Two antennas sit on the highest deck of a four-rotor research craft. Design that deck; one a year.

From the craft's vertical centre line:

- Four M3 rods carry the deck, at x and y = ±38.5 mm, with 6 mm washers and nuts on both faces.
- A satellite antenna, 25 mm square and 11 g, is stuck on in the middle. Its lead bends down past the -x side, about 44 mm out at the deck.
- An 868 MHz whip antenna of 3 g stands on the deck. It has an M4 stud 7 mm long, a 6 mm flange and a nut 7 mm across flats. It works against a conducting surface, which its flange and nut must touch.
- The whip's lead comes from a radio on the deck below, at x = 20, y = 22 mm.
- The whip should stand clear of the satellite antenna.
- Loads are light, and mass this high up should be small.

The deck has to conduct, so it is metal: 7075-T6 sheet, laser-cut. With only 14 g of antennas to carry, 0.8 mm is thick enough, and the plate weighs about 16 g.

It is 85 mm square. That is about a quarter of the 345 mm wavelength at 868 MHz; a wider surface would suit the whip better, but would meet the satellite antenna's lead. The rod holes are 3.2 mm, with 2.4 mm of metal outside them.

The whip's 4.2 mm hole is at x = 30, y = 29 mm. There it stands 24 mm from the nearest corner of the satellite antenna, close above the radio, and its nut still clears the nearest rod's. The plate is anodised black, which insulates, so a ring round this hole is masked and stays bare for the flange and nut.

The model, in OpenSCAD:

```openscad
// Top plate. The ground plane of both antennas; it is left bare under the whip's flange and nut.

$fn = 96;

DECK = 85;
TOP_T = 0.8;
DECK_CORNER = 2;
ROD_HOLE = 3.2;
ROD_PITCH = 77;
WHIP_AT = [30, 29];
WHIP_HOLE = 4.2;
RODS = [for (s = [[1, 1], [-1, 1], [-1, -1], [1, -1]]) s * ROD_PITCH / 2];

module deck(side = DECK) {
    difference() {
        offset(r = DECK_CORNER)
            square(side - 2 * DECK_CORNER, center = true);
        for (p = RODS)
            translate(p) circle(d = ROD_HOLE);
    }
}

linear_extrude(height = TOP_T)
    difference() {
        deck();
        translate(WHIP_AT) circle(d = WHIP_HOLE);
    }
```
